Two short girders, one to each side, tie the front joint of a simulator's moving platform to its first cross girder. The joint hangs under a post 200 mm square and 170 mm high, with 20 mm corner radii. Measured from the post's centre, a girder starts on the post's side face, 100 mm out, and ends on the cross girder's front face, 300 mm aft and 285 mm out. The cross girder is 260 mm deep, and all tops are flush under the cab. The joint's pad projects at the post's foot. The pair shares up to 80 kN vertically and 33 kN sideways, in either direction. Two are needed in all, for use indoors.

S355 hollow section, 80 by 150 by 6, is sawn to two different angles and welded in. The girder works as a cantilever: 40 kN × 352 mm = 14.1 kN m, which over about 95,000 mm³ gives 148 MPa.

The 150 mm depth leaves 20 mm of the post free at the bottom, room for the weld above the joint's pad. The 80 mm width is set by the skewed cut on the post: 80/sin 31.7° = 152 mm, which fits the 160 mm flat between the radii.

The splay turns side pushes into push and pull along the pair, 33/(2 × 0.525) = 31 kN each, or 12 MPa. But the push acts at the post's centre, and the girders' centrelines meet 100/tan 31.7° = 162 mm ahead of it. So 33 kN × 162 mm = 5.35 kN m also bends the pair sideways, up to 2.7 kN m each, which over about 66,000 mm³ gives 40 MPa. Together with the vertical load that makes 148 + 12 + 40 = 200 MPa, against a yield of 355 MPa. The joint lies below the girders, so a side push also twists them. That isn't in these sums and is to be tested with strain gauges.

The model, in build123d:

```python
"""Nose girder. The solid's z runs along it from the middle of its cut on the post, x across its width and y down.

NOSE_GIRDER's two ends are given from the post's centre, with x out to the side, y aft and z up; the tops lie at z = DECK."""

import math
from typing import NamedTuple
from build123d import *

X, Y, Z = Vector(1, 0, 0), Vector(0, 1, 0), Vector(0, 0, 1)
ON_BASE = (Align.CENTER, Align.CENTER, Align.MIN)


def frame(origin=(0, 0, 0), z=Z, x=None):
    return Location(Plane(origin, x_dir=x, z_dir=z))


def point(place, *xyz):
    return (place * Pos(*xyz)).position


def way(place, *xyz):
    return point(place, *xyz) - place.position


class Stock(NamedTuple):
    """A stock section: "box", "rect", "tube" or "round"."""

    kind: str
    w: float
    h: float = 0
    wall: float = 0
    r: float = 0


def hollow(w, h, wall):
    """A cold-formed steel hollow section to EN 10219."""
    return Stock("box", w, h, wall, 2 * wall)


class Member:
    """A sawn length from start to end. Its section's w lies toward across, and its ends are mitred to the planes with the normals "on"."""

    def __init__(self, stock, start, end, across, on=(None, None), holes=()):
        run = Vector(end) - Vector(start)
        axis = run.normalized()
        across = (Vector(across) - axis * axis.dot(Vector(across))).normalized()
        self.stock, self.length, self.place = stock, run.length, frame(start, axis, across)
        self.mitres = [0 if n is None else math.degrees(math.atan(-across.dot(n) / axis.dot(n))) for n in on]
        own = self.place.inverse()
        self.holes = [hole._replace(at=point(own, hole.at), along=way(own, hole.along)) for hole in holes]


DECK = 470
POST, GIRDER, LIGHT_GIRDER = hollow(200, 200, 10), hollow(100, 260, 8), hollow(80, 150, 6)
LIGHT_Z = DECK - LIGHT_GIRDER.h / 2
FRONT_GIRDER_Y = 350
SHOULDER_X = 285
NOSE_GIRDER = Member(LIGHT_GIRDER, (POST.w / 2, 0, LIGHT_Z), (SHOULDER_X, FRONT_GIRDER_Y - GIRDER.w / 2, LIGHT_Z), X, (X, Y))


def peg(diameter, at, along, length, mode=Mode.ADD):
    """A cylinder from a point, added to or cut from the part that is being built."""
    with Locations(frame(at, along)):
        Cylinder(diameter / 2, length, align=ON_BASE, mode=mode)


def drill(holes):
    for hole in holes:
        peg(hole.core, hole.at, hole.along, hole.depth, Mode.SUBTRACT)
        with Locations(frame(hole.at + hole.along * hole.depth, hole.along)):
            Cone(hole.core / 2, 0, 0.3 * hole.core, align=ON_BASE, mode=Mode.SUBTRACT)
        if hole.thread:
            peg(hole.d, hole.at, hole.along, hole.thread, Mode.SUBTRACT)


def stock_section(stock):
    with BuildSketch() as sketch:
        for inset, mode in ((0, Mode.ADD), (stock.wall, Mode.SUBTRACT))[: 2 if stock.wall else 1]:
            if stock.kind in ("tube", "round"):
                Circle(stock.w / 2 - inset, mode=mode)
            elif stock.r > inset:
                RectangleRounded(stock.w - 2 * inset, stock.h - 2 * inset, stock.r - inset, mode=mode)
            else:
                Rectangle(stock.w - 2 * inset, stock.h - 2 * inset, mode=mode)
    return sketch.sketch


def on(body, place, *stations):
    """Stations (x, y, z) or (x, y, z, heading) in a body's own frame."""
    return [(body, point(place, x, y, z), *(way(place, heading) for heading in more)) for x, y, z, *more in stations]


member = NOSE_GIRDER

spare = [member.stock.w if mitre else 0 for mitre in member.mitres]
with BuildPart() as bar:
    extrude(Pos(Z=-spare[0]) * stock_section(member.stock), amount=member.length + sum(spare), dir=Z)
    for z, mitre, keep in zip((0, member.length), member.mitres, (Keep.TOP, Keep.BOTTOM)):
        if mitre:
            split(bisect_by=Plane((0, 0, z), z_dir=(-math.tan(math.radians(mitre)), 0, 1)), keep=keep)
    drill(member.holes)

result = bar.part
```
